A closet's side wall is a hollow frame with a thin board on its inner face. The shelf and hanging rod are screwed to that wall between two studs, where the board alone would not hold them. Design the piece that takes those screws.

- The studs stand 478 mm apart, face to face. The wall's cavity is 55 mm deep, and the piece must back the inner board.
- Screws of 4 to 4.2 mm come through the board at these points, given as distance from the front stud's rear face / height above the floor:
  - shelf cleat: 263 / 1,592.5 and 443 / 1,592.5
  - beam bracket: 143 / 1,610 and 163 / 1,590
  - rod socket: 213 / 1,550 and 213 / 1,510
- The longest screws enter 28 mm past the board.
- The studs are set against the piece's ends and nailed to it. Two 3.8 x 100 mm nails go through each stud, which is 65 mm deep there, at 1,520 and 1,600 mm above the floor.
- Load: up to 400 N downward in all.
- Dry indoor wall, never seen. 40,000 a year.

All six screws fall within 100 mm of height, so one piece can serve them all. I make it a spruce board, 478 mm long to fill the space between the studs, with the grain along its length.

It is 160 mm high, from 1,480 to 1,640 mm above the floor. That leaves 30 mm of wood below the lowest screw and above the highest. The thickness is 30 mm, so the longest screws stay inside the wood with 2 mm to spare, and the piece fits easily in the 55 mm cavity.

Strength is no issue: 400 N at mid-length gives 400 x 478 / 4 / (30 x 160² / 6) = 0.4 MPa.

The nails enter the ends by 35 mm. Even with the whole load at the shelf cleat's rear screw, each rear nail takes only 400 x 443 / 478 / 2 = 185 N sideways, which a 3.8 mm nail carries even in end grain.

It is sawn to size and drilled in a jig with six 2.8 mm pilot holes, right through. The pilots guide the screws and keep the one 35 mm from the rear end from splitting the wood.

The part in OpenSCAD (millimetres):

```openscad
// Blocking. The origin is at the front stud's rear face and the board's lower edge, 1480 above the floor.
//
// The constants count depths (Y) from the middle of the closet's door track, 112 in front of that stud face, and heights (Z) from the floor.

$fn = 96;
eps = 0.01;

PILOT_4 = 2.8;
SAWN = 1;
TRACK_W = 34;
BACK_Y = 655;
STUD_D = 65;
BLOCKING_T = 30;
BLOCKING_H = 160;
BLOCKING_Z = 1480;
FRAME_Y = -TRACK_W / 2 - SAWN;
FRAME_BACK = FRAME_Y + STUD_D;
BLOCKING_Y = FRAME_BACK + STUD_D;
BEAM_Y = 240;
BEAM_Z = 1575;
BEAM_H = 50;
SHELF_T = 15;
CLEAT_T = 20;
SIDE_CLEAT_L = 340;
SIDE_CLEAT_SCREWS = [-90, 90];
SHOE_SCREWS = [[15, 35], [35, 15]];
ROD_Y = 325;
ROD_Z = 1530;
SOCKET_SCREWS = [-20, 20];
CLEAT_H = BEAM_H - SHELF_T;
CLEAT_Y = BACK_Y - CLEAT_T;
CLEAT_Z = BEAM_Z + CLEAT_H / 2;
SIDE_CLEAT_Y = CLEAT_Y - SIDE_CLEAT_L / 2;
WALL_SCREWS = concat(
    [for (y = SIDE_CLEAT_SCREWS) [SIDE_CLEAT_Y + y, CLEAT_Z]],
    [for (p = SHOE_SCREWS) [BEAM_Y, BEAM_Z] + p],
    [for (z = SOCKET_SCREWS) [ROD_Y, ROD_Z + z]]
);
BLOCKING_HOLES = [for (p = WALL_SCREWS) p - [BLOCKING_Y, BLOCKING_Z]];

difference() {
    translate([-BLOCKING_T / 2, 0, 0])
        cube([BLOCKING_T, BACK_Y - STUD_D - BLOCKING_Y, BLOCKING_H]);

    for (p = BLOCKING_HOLES)
        translate([0, p[0], p[1]])
            rotate([0, 90, 0])
                cylinder(d = PILOT_4, h = BLOCKING_T + 2 * eps, center = true);
}
```
